The two halves of a lift actuator's plastic housing are held 1 mm apart by their screw bosses, and that gap must be closed against splashes; 600 housings are built a year. Taking the actuator's lower pivot as datum, with x along the screw, the housing's flat rim follows the corners (166, -46), (166, 72), (-15, 72), (-44, 13) and (-15, -46) with radii of 5, 5, 6, 85 and 6 mm, and its wall is 2.5 mm thick, growing to as much as 3.3 mm at the bowed end by the pivot. A 44 mm square tube leaves through the end at x = 166, centred on y = 0, and is already wrapped in 1.5 mm sealing tape.

The gap is constant and opened only for service, so a soft flat seal is enough. I cut it from self-adhesive sponge 1.5 mm thick; closing the housing squeezes it by a third, to 1 mm.

The strip follows the rim's outer edge and is 3 mm wide, so it covers the 2.5 mm wall with a little to spare inside. At the bowed end it widens with the wall, to as much as 4 mm.

At the tube the strip is interrupted over 45 mm. The 44 mm tube with 1.5 mm of tape on each side measures 47 mm, so each end presses 1 mm into the tape. With an interruption of the full 47 mm the ends would only touch the tape, with no squeeze, and the least error in cutting or sticking would leave a crack for splashes at each corner.

The result is one open loop with no joints elsewhere. A steel-rule die cuts it in one stroke, and its adhesive holds it on one half while the other is fitted.

CAD program (CadQuery, mm):

```python
"""Shell gasket. Self-adhesive sponge on the base's rim; its ends press into the tape round the tube."""

import cadquery as cq

GASKET = (5, 1.5)

OUTER = 44
SHELL_END = 166
SHELL_Y = (-46, 72)
SHELL_GASKET_W = 3
END_PRESS = 1  # how far each end presses into the tape


def rounded(corners, height):
    """A prism on a polygon through (x, y, radius) corners."""
    body = cq.Workplane("XY").polyline([(x, y) for x, y, _ in corners]).close().extrude(height)
    for x, y, radius in corners:
        corner = cq.selectors.NearestToPointSelector((x, y, height / 2))
        body = body.edges("|Z").edges(corner).fillet(radius)
    return body


def shell_plan(inset=0):
    """The housing's outline at the parting, as thick as the gasket."""
    low, high, end = SHELL_Y[0] + inset, SHELL_Y[1] - inset, SHELL_END - inset
    return rounded(
        [
            (end, low, 5 - inset),
            (end, high, 5 - inset),
            (inset - 15, high, 6 - inset),
            (inset - 44, sum(SHELL_Y) / 2, 85 - inset),
            (inset - 15, low, 6 - inset),
        ],
        GASKET[1],
    )


tube_gap = (
    cq.Workplane("XY", origin=(SHELL_END, 0, 0))
    .rect(4 * SHELL_GASKET_W, OUTER + 2 * (GASKET[1] - END_PRESS))
    .extrude(GASKET[1])
)

result = shell_plan().cut(shell_plan(SHELL_GASKET_W)).cut(tube_gap)
```
